This block ends the swing of a lifting arm, 30° short of the block from either side. It stands on a fixed steel disc, 6 mm thick and 155 mm in radius. The arm carries a lug with a round rubber bumper on each side; each bumper is 40 mm across, centred at radius 100 mm and 25 mm above the disc's top, and its face lies 37.5 mm from the lug's radial mid-plane. A loaded arm swung in at 0.5 m/s pushes with 7 kN. A fixed cap fills the middle out to radius 77.5 mm, and a turning flange passes 68 mm above the disc, with bolt heads that hang 10 mm below it from radius 116 mm outward. The arm's brake straddles the disc in line with the lug, from radius 129 mm outward, and is 64 mm wide; its ears, which lie beyond the rim from radius 159 mm outward, are 102 mm across. The disc can be drilled and is open from below. Make 40 a year for a dry hall.

The bumper should land flat, or it wears on one edge. When the lug stands 30° away its bumper's face is also 30° off the block's centreline, so the inner part is a horn whose flanks taper at 30° a side. The horn starts at radius 84, 6.5 mm clear of the cap, and rises 42 mm above the disc to cover most of the bumper's face. That leaves 26 mm under the turning flange, and 16 mm under its bolt heads.

Two M12 screws come up through the disc at radii 104 and 136. If the inner one took the whole push in shear, it would see 7000/84 = 83 MPa. The outer part of the block is 19 mm high, all of it thread, which is 1.6 diameters in aluminium. An apron covers the disc's rim with a 1 mm gap.

The stepped shape with tapered flanks is milled from a block of 6061-T6.

The part in build123d (millimetres):

```python
"""Stop block. Screwed down on the disc, with an apron over its rim and a horn inside the brake's track.

The origin is on the disc's rim, halfway through its thickness; the disc's top is at z = 3.
"""

import math
from build123d import *

PITCH = {4: 0.7, 5: 0.8, 6: 1, 8: 1.25, 10: 1.5, 12: 1.75, 16: 2, 20: 2.5}
DISC_T = 6
MAIN_DISC_R = 155
STOP_IN, STOP_OUT, STOP_W, STOP_H, STOP_CLIP, STOP_APRON, STOP_SCREW_XS = 71, 14, 52, 44, 12, 1, (-51, -19)  # x outward from the disc's rim
HORN_X, HORN_H, HORN_TAP = -35, 42, 22  # the block's inner part, which the buffers meet
MAIN_GAP = 30
BUMPER_LUG_SIZE = (42, 63, 25)
BUMPER_H = 25


def sin(angle):
    return math.sin(math.radians(angle))


def cos(angle):
    return math.cos(math.radians(angle))


ON_XY = (Align.CENTER, Align.CENTER, Align.MIN)
X, Y, Z = (1, 0, 0), (0, 1, 0), (0, 0, 1)
NZ = (0, 0, -1)


def facing(x, y, z, normal, along=None):
    """A place whose z points along normal."""
    return Plane((x, y, z), x_dir=along or (X if abs(normal[0]) < 0.9 else Y), z_dir=normal).location


def cut_holes(places, diameter, depth, z=0):
    """Holes from height z upward; a negative depth goes down."""
    with Locations(*[(x, y, z + min(depth, 0)) for x, y in places]):
        Cylinder(diameter / 2, abs(depth), align=ON_XY, mode=Mode.SUBTRACT)


def cut_bores(places, diameter, depth):
    """Holes that go into the faces at these places."""
    with Locations(*places):
        Cylinder(diameter / 2, depth, align=(Align.CENTER, Align.CENTER, Align.MAX), mode=Mode.SUBTRACT)


def tap_hole_depth(size, thread, run_out=3):
    return thread + run_out * PITCH[size]


def cut_tapped(places, size, thread, run_out=3):
    """Blind tapped holes, drilled so many pitches deeper than their thread."""
    cut_bores(places, size, thread)
    cut_bores(places, size - PITCH[size], tap_hole_depth(size, thread, run_out))


def stop_block_outline():
    """Its flanks lie flat on the bumpers."""
    reach = BUMPER_LUG_SIZE[2] / 2 + BUMPER_H
    tip, heel = ((MAIN_DISC_R - STOP_IN) * sin(MAIN_GAP) - reach) / cos(MAIN_GAP), (STOP_W / 2 * cos(MAIN_GAP) + reach) / sin(MAIN_GAP) - MAIN_DISC_R
    side = [(STOP_OUT, STOP_W / 2 - STOP_CLIP), (STOP_OUT - STOP_CLIP, STOP_W / 2), (heel, STOP_W / 2), (-STOP_IN, tip)]
    return Wire.make_polygon(side + [(x, -y) for x, y in side[::-1]])


seat = DISC_T / 2
with BuildPart() as part:
    extrude(Pos(0, 0, -STOP_H / 2) * Face(stop_block_outline()), STOP_H / 2 + seat + HORN_H, dir=Z)
    with Locations((STOP_APRON, 0, seat)):
        Box(2 * STOP_IN, STOP_W, STOP_H, align=(Align.MAX, Align.CENTER, Align.MAX), mode=Mode.SUBTRACT)
    with Locations((HORN_X, 0, STOP_H / 2)):
        Box(2 * STOP_IN, STOP_W, STOP_H, align=(Align.MIN, Align.CENTER, Align.MIN), mode=Mode.SUBTRACT)
    cut_tapped([facing(STOP_SCREW_XS[0], 0, seat, NZ)], 12, HORN_TAP)
    cut_holes([(STOP_SCREW_XS[1], 0)], 12, STOP_H / 2)

result = part.part
```
